As a ball launcher's tyres wear, each friction wheel has to move towards the ball. This part joins the wheel's motor to the barrel and makes that possible, by at least 2 mm in all. The machine has two wheels, so 6,000 are needed a year.

Heights count from the foot, on the wheel's side.
- Barrel: a slit clamping ring, 12.9 high. Its bore is 62.06 mm at the foot and narrows upward by 0.6° a side. Between heights 10.4 and 12.9, four nibs reach in to a radius of 27 mm. They are meant to stop the part after 15° one way and 45° the other, counted from the standard setting.
- Motor: 35.8 mm can, 160 g, with a 13 mm boss and two M3 threads 25 mm apart that accept 3 mm of screw. The screws are 6 mm long on 0.5 mm washers. It needs cooling air.
- Cap: seats at height 13 and is fixed by four 2.9 mm tapping screws on a 27 mm radius. It serves as the handle.

A slide would need guides and its own lock. The ring already turns and clamps, so I set the motor off centre and let rotation do the work. Over 15° one way and 45° the other, an offset e along the barrel moves the wheel by e (sin 15° + sin 45°), or 0.97 e. With 2.5 mm that is 2.4 mm.

The part is a round tray, 62 mm across and 10.3 high, in glass-filled nylon, because the ring squeezes it and the motor shakes it. A cup with 2.5 mm walls surrounds the can, and eight spokes carry the clamping force between rim and cup. The 3 mm floor lets the motor screws enter 2.5 mm, inside their limit, and a 13.1 mm hole centres the motor on its boss.

Four bosses rise to 13 mm for the cap's screws. They pass between the ring's nibs and stop against them, so they also limit the turn. Eight 4 mm holes in the floor let air through.

CAD program (build123d, mm):

```python
"""Motor holder. The motor stands off its centre. With the ring's screw slack it is turned by its cap, and the wheel moves toward the ball or away."""

import math
from build123d import *

WALL, THIN = 3, 2.5
DRAFT = 1
SCREW_PASS = 3.2
SCREW_PILOT = 2.3
DISC_IN = 17
DISC_OUT = 20
ECCENTRIC = 2.5
HOLDER_R = 31
HOLDER_H = 10.3
WHEEL_MOTOR_HOLES = (-12.5, 12.5)  # 540 motor
CAP_SEAT = 30
CAP_SCREW_R = 27
SPOKES = 8
CAP_BOSS = 6.4
PZ = (0, 0, 1)
NZ = (0, 0, -1)
CUT = Mode.SUBTRACT


def tan(degrees):
    return math.tan(math.radians(degrees))


def polar(r, degrees, about=(0, 0)):
    return about[0] + r * math.cos(math.radians(degrees)), about[1] + r * math.sin(math.radians(degrees))


def outline(points):
    """A closed outline through (u, v) or (u, v, corner radius)."""
    with BuildSketch() as sketch:
        Polygon(*[p[:2] for p in points], align=None)
        for u, v, r in (p for p in points if len(p) == 3):
            fillet(sketch.vertices().sort_by_distance((u, v, 0))[0], r)
    return sketch.sketch


def pin(at, way, d, length, draft=DRAFT):
    """A boss, peg or cored hole: d across at its root, narrowing by the draft."""
    plane = Plane(at, z_dir=way)
    return Solid.make_cone(d / 2, d / 2 - length * tan(draft), length, plane) if draft else Solid.make_cylinder(d / 2, length, plane)


def turned(points, plane=Plane.XY):
    """An (r, height) outline turned about the plane's normal."""
    with BuildPart() as body:
        with BuildSketch(Plane(plane.origin, x_dir=plane.x_dir, z_dir=-plane.y_dir)):
            add(outline(points))
        revolve(axis=Axis(plane.origin, plane.z_dir))
    return body.part


DC_MOTOR_D = 35.8  # can diameter

cup, t, motor = DC_MOTOR_D / 2 + 0.15, DISC_OUT - DISC_IN, (-ECCENTRIC, 0)
with BuildPart() as holder:
    add(pin((0, 0, 0), PZ, 2 * HOLDER_R, HOLDER_H, 0.6))
    chamfer(holder.edges().group_by(Axis.Z)[-1], 0.4)
    add(pin((0, 0, t), PZ, 2 * (HOLDER_R - WALL), HOLDER_H, -0.6), mode=CUT)
    add(pin((*motor, t), PZ, 2 * (cup + THIN), HOLDER_H - t, 0.6))
    with BuildSketch(Plane.XY.offset(t)):
        with PolarLocations(HOLDER_R - 8.5, SPOKES):
            Rectangle(14, THIN)
    extrude(amount=HOLDER_H - t, taper=DRAFT)
    add([pin((*polar(CAP_SCREW_R, a), t), PZ, CAP_BOSS + 0.2, CAP_SEAT - DISC_OUT, 0.6) for a in range(0, 360, 90)])
    add(turned([(0, t), (cup, t), (cup + 0.07, HOLDER_H - 0.6), (cup + 0.6, HOLDER_H), (0, HOLDER_H)], Plane((*motor, 0))), mode=CUT)
    add([pin((*polar(CAP_SCREW_R, a), CAP_SEAT - DISC_IN), NZ, SCREW_PILOT + 0.1, 10, 0.6) for a in range(0, 360, 90)], mode=CUT)
    with BuildSketch():
        with Locations(motor):
            Circle(13.1 / 2)  # centres the motor
            with Locations(*[(0, y) for y in WHEEL_MOTOR_HOLES]):
                Circle(SCREW_PASS / 2)
        with Locations((-ECCENTRIC / 2, 0)), PolarLocations((HOLDER_R - WALL + cup + THIN) / 2, SPOKES, 180 / SPOKES):
            Circle(2)  # air for the motor
    extrude(amount=t, mode=CUT)

result = holder.part
```
